Please draw the fixed pivot that a camera pans on and that also anchors its pan gear. The gear must slip on it at about 1.1 N m. All positions are outward from the head's axis.

- Fork arm: 18 mm bore from 29 to 43.5 mm, then a counterbore of 35.2 mm to the outside at 48. Its floor has four M2.5 threads on a 28 mm circle.
- Camera: bearing 6701 (12 × 18 × 4) from 21 to 25 mm, with 0.1 mm of end play; an O-ring swings on an 18 mm track at 26.7 mm.
- Pan gear: 9 mm bore; its web lies from 18.2 to 19.5 mm.
- Clutch plate: 13 mm across and 2 mm thick, with a 7 mm square hole, against the web's inner side.
- Disc springs: 10 × 5.2 mm, a stack that gives 650 N when pressed to 5.3 mm. An M3 washer, 9 mm across, closes it.

Nobody should have to adjust the clutch. Gas at 0.8 bar inside, gritty water outside. We need 150 yearly.

A clutch that needs no adjusting has to get its spring height from the metal. So the stub ends in a 5 mm tip at 10.9 mm, exactly 5.3 mm from the clutch plate. The washer is screwed hard against it, and the springs, guided by the tip, are then at 650 N.

Behind the tip, a 6.96 mm square keeps the plate from turning. A short 8.96 mm pilot centres the gear, whose web is pressed against the end of the 12 mm journal. The pilot stops 0.2 mm short of the web's inner face, so the plate bears on the gear alone. Two rubbing faces at about 5.5 and 5.1 mm radius need a friction of 1.1 / (650 × 0.0106) = 0.16.

Further out come the bearing shoulder at 25.1 mm, the 18 mm seal track, an O-ring at 30.7 mm for the arm, and a 35 mm flange with four M2.5 screws. All of it is turned from 304; the square is milled.

CAD program (build123d, mm):

```python
"""Gear stub."""

import math
from collections import namedtuple
from build123d import *

Z = Vector(0, 0, 1)
CUT = Mode.SUBTRACT
PITCH = {1.6: 0.35, 2: 0.4, 2.5: 0.45, 3: 0.5, 4: 0.7, 5: 0.8, 6: 1, 8: 1.25}
CLEAR = {1.6: 1.8, 2: 2.4, 2.5: 2.9, 3: 3.4, 4: 4.5, 5: 5.5, 6: 6.6}
SINK = 2.24  # countersink over screw diameter, ISO 10642
DRILL_POINT = 140
LEAD_IN = 0.4
SLIDE = 0.04  # play of a spigot, taken off the shaft
TIGHT = 0.01  # one ring of each bearing is tight by so much, and the other free by as much, so that nothing is pressed through the balls
END_PLAY = 0.2  # of a shaft between its bearings' shoulders
RING_GROOVE_W = 2
RING_GROOVE_DEEP = 1.15


class Bearing(namedtuple("Bearing", "bore outside width")):
    @property
    def seat(self):  # N7
        return self.outside - TIGHT

    @property
    def free_seat(self):  # H7
        return self.outside + TIGHT

    @property
    def journal(self):  # k6
        return self.bore + TIGHT

    @property
    def free_journal(self):  # g6
        return self.bore - TIGHT


B6701 = Bearing(12, 18, 4)
CLUTCH_T = 2
STUB_D, STUB_SEAT, STUB_FLANGE_D, STUB_FLANGE_T, STUB_CIRCLE = 18, 43.5, 35, 3, 28
STUB_RINGS = (30.7, 42)
STUB_PILOT_D = 9
STUB_SQUARE = (7, 7, 1.75)
PAN_BEARING_AT = 21
PAN_GEAR_AT = 16.5
PAN_GEAR_W = 3
PAN_RECESS = 1.7
PAN_CLUTCH_AT, DISC_SPRING = PAN_GEAR_AT + PAN_RECESS - CLUTCH_T, (5.2, 10, 0.5, 0.75)  # the spring's bore, outside, thickness and free height
DISC_PAIRS, DISC_TRAVEL = 5, 0.19  # nested pairs, face to face; each is pressed by so much, which gives 650 N
DISC_STACK = DISC_PAIRS * (DISC_SPRING[2] + DISC_SPRING[3] - DISC_TRAVEL)
STUB_TIP_D, STUB_TIP, STUB_TIP_THREAD = 5, PAN_CLUTCH_AT - DISC_STACK, (3, 8.5)  # guides the springs; the washer seats on its end, and so sets their height
STUB_SQUARE_END = PAN_GEAR_AT + PAN_RECESS + 0.2  # the clutch plate bears on the gear, not on the stub


def stand(origin, z_dir, x_dir=None):
    """A place at origin whose Z points along z_dir."""
    return Location(Plane(origin, x_dir=x_dir, z_dir=z_dir))


def on(outward, points):
    """Places for holes that open toward outward."""
    return Locations(*[stand(p, outward) for p in points])


def polar(radius, angle):
    return radius * math.cos(math.radians(angle)), radius * math.sin(math.radians(angle))


def circle_of(diameter, count, first=45):
    return [polar(diameter / 2, first + 360 * k / count) for k in range(count)]


def half_section(points):
    """The face that is revolved about Z: corners (diameter, z), or (diameter, z, chamfer)."""
    spots, outline = [Vector(p[0] / 2, 0, p[1]) for p in points], []
    for k, (p, here) in enumerate(zip(points, spots)):
        near = spots[k - 1], spots[(k + 1) % len(spots)]
        outline += [here + (q - here).normalized() * p[2] for q in near] if len(p) > 2 and p[2] else [here]
    return Face(Wire.make_polygon(outline))


def hole(*steps):
    """Takes a round hole out at the current places: corners (diameter, depth) from the mouth inward."""
    outline = [(0, -steps[0][1]), *[(d, -deep) for d, deep in steps]] + ([(0, -steps[-1][1])] if steps[-1][0] else [])
    add(Solid.revolve(half_section(outline), 360, Axis.Z), mode=CUT)


def point_of(d):
    return d / 2 / math.tan(math.radians(DRILL_POINT / 2))


def tap_drill(m, pitch=None):
    return round(m - (pitch or PITCH[m]), 2)


def tapped(m, depth, pitch=None, start=0):
    """A blind thread, drilled two pitches deeper."""
    core, end = tap_drill(m, pitch), depth + 2 * (pitch or PITCH[m])
    hole((m, start), (m, depth), (core, depth), (core, end), (0, end + point_of(core)))


def countersunk(m, thick):
    hole((SINK * m, 0), (CLEAR[m], (SINK * m - CLEAR[m]) / 2), (CLEAR[m], thick))


def groove(d_from, d_to, z_from, z_to):
    revolve(half_section([(d_from, z_from), (d_to, z_from), (d_to, z_to), (d_from, z_to)]), Axis.Z, mode=CUT)


def ring_groove(sealed_d, z, inside=False, deep=RING_GROOVE_DEEP):
    """For an O-ring that seals on sealed_d."""
    way = 1 if inside else -1
    groove(sealed_d - way, sealed_d + way * 2 * deep, z - RING_GROOVE_W / 2, z + RING_GROOVE_W / 2)


def rounded(size, plane=Plane.XY, grow=0):
    """A rectangle (length, width, corner radius) about the plane's origin."""
    with BuildSketch(plane) as sketch:
        RectangleRounded(size[0] + 2 * grow, size[1] + 2 * grow, size[2] + grow)
    return sketch.sketch.face()


def pan_stub(end):
    """Z runs outward along the pan axis, from the head's axis; the journal begins at end. The camera's O-ring runs on the body, behind its lead-in."""
    body, shoulder, top = STUB_D - SLIDE, PAN_BEARING_AT + B6701.width + END_PLAY / 2, STUB_SEAT + STUB_FLANGE_T
    revolve(half_section([(0, end), (B6701.free_journal, end, LEAD_IN), (B6701.free_journal, shoulder), (13.8, shoulder), (13.8, shoulder + 0.2), (body, shoulder + 0.2, 0.6), (body, STUB_SEAT),
                          (STUB_FLANGE_D, STUB_SEAT), (STUB_FLANGE_D, top, 0.3), (0, top)]), Axis.Z)
    ring_groove(STUB_D, STUB_RINGS[0])
    with on(Z, [(*p, top) for p in circle_of(STUB_CIRCLE, 4)]):
        countersunk(2.5, STUB_FLANGE_T)


shoulder, pilot = PAN_GEAR_AT + PAN_GEAR_W, STUB_PILOT_D - SLIDE
with BuildPart() as stub:
    pan_stub(shoulder)
    revolve(half_section([(0, STUB_SQUARE_END), (pilot, STUB_SQUARE_END), (pilot, shoulder), (0, shoulder)]), Axis.Z)
    extrude(rounded(STUB_SQUARE, Plane.XY.offset(PAN_GEAR_AT), -SLIDE / 2), STUB_SQUARE_END - PAN_GEAR_AT, dir=Z)
    revolve(half_section([(0, STUB_TIP), (STUB_TIP_D, STUB_TIP, 0.15), (STUB_TIP_D, PAN_GEAR_AT), (0, PAN_GEAR_AT)]), Axis.Z)
    with on(-Z, [(0, 0, STUB_TIP)]):
        tapped(*STUB_TIP_THREAD)

result = stub.part
```
